- Keeps the lifting pinion of a gantry from sliding off its reducer shaft.
- The pinion has a 32 mm bore and, in its free end, a round recess 42 mm in diameter and 12.5 deep. The recess floor stands 0.5 mm proud of the shaft's end.
- An M12 hexagon screw, head 18 mm across flats and 7.5 high, goes into the shaft's end. Thread lock secures it.
- The slanted teeth push the pinion along the shaft with up to 2.5 kN.
- The parts run in an oily, dusty workshop, and the pinion reverses at every lift.
- 60 needed a year.

The disc has to bridge from the screw head to the recess floor without touching the shaft, so that the screw clamps the pinion and not the shaft's end. It bears on a ring between 32 and 40 mm in diameter.

The screw is tightened to only about 5 kN, twice the thrust, and thread lock keeps it there. That force acts about 9 mm outside the head's edge: 6 x 5000 x 9/(2π x 9 x 5²) = 191 MPa in a 5 mm disc, which C45 carries. Washer and head together are 12.5 mm high, so they end flush with the pinion.

The hole is 13.5 mm, which lets the washer sit up to 0.75 mm off centre. The 40 mm outside diameter leaves 1 mm all round, so it still drops into the recess. It is turned from bar and faced on both sides, with a small chamfer on one rim.

CAD program (CadQuery, mm):

```python
"""Z pinion washer."""

import cadquery as cq

CLEAR = {4: 4.5, 5: 5.5, 6: 6.6, 8: 9, 10: 11, 12: 13.5, 16: 18}
LEAD_IN = 0.5

GEAR_115 = dict(end_screw=12, washer=(40, 5))
gear = GEAR_115

washer = (
    cq.Workplane("XY")
    .circle(gear["washer"][0] / 2)
    .extrude(gear["washer"][1])
    .faces(">Z")
    .edges()
    .chamfer(LEAD_IN)
    .faces(">Z")
    .workplane()
    .hole(CLEAR[gear["end_screw"]])
)

result = washer
```
